A robot's column turns by more than 360°, so its end stop must move along with it. The part wanted here is the ring of that stop.

- It turns freely by 21° each way on a fixed 360 mm spigot. The spigot's shoulder is the datum, z = 0.
- Overhead, a turning reducer case of 190 mm radius starts at z = 41 and must keep the ring from climbing off.
- A steel block, 60 mm radially and 68 mm wide, is welded on top at radius 255. The column's pin strikes it at about z = 84 with 79 kN.
- The ring then meets a fixed buffer, centred at radius 245 and z = 40, which crushes at 80 kN. The struck faces are 68 mm apart.
- Crashes are rare; grease and dust are normal.
- Needed: 120 a year.

Flame-cut S355 plate, milled to 40 mm, welds well and leaves 1 mm under the reducer case, which keeps the ring captive. Plate rolled to 40 mm can be over 1 mm too thick and would jam there, so the ring is cut from 45 mm plate and milled on both faces before the block is welded on. Welding may bow it a little: laid on a flat table afterwards, it may stand no higher than 40.5 mm beside the bore.

The ring runs from a 360.8 mm bore to 420 mm outside, with one lug, 68 mm wide, that reaches to radius 299 under the welded block. Fillets of 8 mm lead into the lug.

Pin and buffer push almost in line, so the spigot takes only about 1 kN. They differ in height, though: 79 kN × 44 mm = 3.5 kNm tries to tip the lug. Half of this goes into each side of the ring. Even at one of its 8.5 mm holes, where 21 mm of width remains, that is at most about 310 MPa, below yield and only in a crash.

The bore is milled after the block is welded, since welding pulls the ring out of round. The six holes hold it for that cut.

The part in build123d (millimetres):

```python
"""Drag ring. The column's pin drags it by its welded block from one buffer to the other, so that the column stops after more than a full turn."""

import math
from collections import namedtuple
from build123d import *

LEAD_IN = 0.8
DRAG_T = 40
DRAG_SEAT = 360
DRAG_R = 210
DRAG_LUG = 34
DOG_R = 255
X, Y, Z = Vector(1, 0, 0), Vector(0, 1, 0), Vector(0, 0, 1)
SUBTRACT = Mode.SUBTRACT


def facing(origin, out, x=None):
    """A plane at origin that looks along out."""
    return Plane(origin, x or (Y if abs(Vector(out).X) > 0.9 else X), out)


def polar(r, degrees):
    return r * math.cos(math.radians(degrees)), r * math.sin(math.radians(degrees))


def circle(centre, out, pcd, count, start=None):
    """A bolt circle; its holes straddle the plane's x unless start is given."""
    start = 180 / count if start is None else start
    return [facing(centre, out).from_local_coords(polar(pcd / 2, start + 360 * k / count)) for k in range(count)]


def outline(corners):
    """A sketch through corners (x, y) or (x, y, radius)."""
    with BuildSketch() as sketch:
        Polygon(*[c[:2] for c in corners], align=None)
        for x, y, r in (c for c in corners if len(c) > 2):
            fillet(sketch.vertices().sort_by_distance((x, y, 0))[0], r)
    return sketch.sketch


def prism(sketch, plane, height, taper=0):
    with BuildPart() as part:
        with BuildSketch(plane):
            add(sketch)
        extrude(amount=height, taper=taper)
    return part.part


def revolved(corners, plane=Plane.XY):
    """The profile (r, z) or (r, z, radius), turned about the plane's normal."""
    with BuildPart() as part:
        with BuildSketch(Plane(plane.origin, plane.x_dir, -plane.y_dir)):
            add(outline(corners))
        revolve(axis=Axis(plane.origin, plane.z_dir))
    return part.part


Holes = namedtuple("Holes", "kind points out d depth through counterbore pitch", defaults=[None, None])


def drilled(points, out, d, depth, through=True):
    return Holes("drill", points, out, d, depth, through)


def pilot_drill(holes):
    """Diameter and depth of the drill that opens these holes."""
    if holes.kind == "tap":
        return round(holes.d - holes.pitch + 0.01, 1), holes.depth + 2 * holes.pitch * (not holes.through)
    if holes.kind == "ream":
        return holes.d - 0.2, holes.depth + 0.6 * (not holes.through)
    return holes.d, holes.depth


def hole_solids(patterns):
    solids = []
    for holes in patterns.values():
        d, depth = pilot_drill(holes)
        wide, sunk = holes.counterbore or (holes.d, 0)
        profile = [(0, 2), (wide / 2, 2), *([(wide / 2, -sunk), (holes.d / 2, -sunk)] if sunk else [])]
        if holes.through:
            profile += [(holes.d / 2, -depth - 1), (0, -depth - 1)]
        elif holes.kind == "tap":
            profile += [(holes.d / 2, -holes.depth), (d / 2, -holes.depth), (d / 2, -depth), (0, -depth - 0.3 * d)]
        else:
            profile += [(holes.d / 2, -depth + 0.3 * (holes.d - d)), (0, -depth - 0.3 * d)]
        tool = revolved(profile)
        for k, p in enumerate(holes.points):
            solids.append(Plane(p, z_dir=holes.out[k] if isinstance(holes.out, list) else holes.out).location * tool)
    return solids


def seat_solids(seats):
    solids = []
    for s in seats.values():
        r = s.d / 2
        rim = [(r, s.height - LEAD_IN), (r + LEAD_IN, s.height)] if s.fit else [(r, s.height)]
        solids.append(revolved([(0, 0), (r, 0), *rim, (0, s.height)], facing(s.at, s.out)))
    return solids


DRAG_PLAY = 0.8
DRAG_HOLES = {"holding": drilled(circle(Z * DRAG_T, Z, 2 * DRAG_R - 26, 6), Z, 8.5, DRAG_T)}


def drag_ring_outline(stock=0):
    with BuildSketch() as sketch:
        Circle(DRAG_R)
        with Locations((DOG_R - 20, 0)):
            RectangleRounded(128, 2 * DRAG_LUG, 5)
        fillet([v for v in sketch.vertices() if v.X < DRAG_R and abs(abs(v.Y) - DRAG_LUG) < 0.01], 8)
        Circle((DRAG_SEAT + DRAG_PLAY) / 2 - stock, mode=SUBTRACT)
    return sketch.sketch


casting = prism(drag_ring_outline(), Plane.XY, DRAG_T)
seats = {}
patterns = DRAG_HOLES

with BuildPart() as part:
    add(casting)
    for cut in seat_solids(seats):
        add(cut, mode=SUBTRACT)
    add(hole_solids(patterns), mode=SUBTRACT)

result = part.part
```
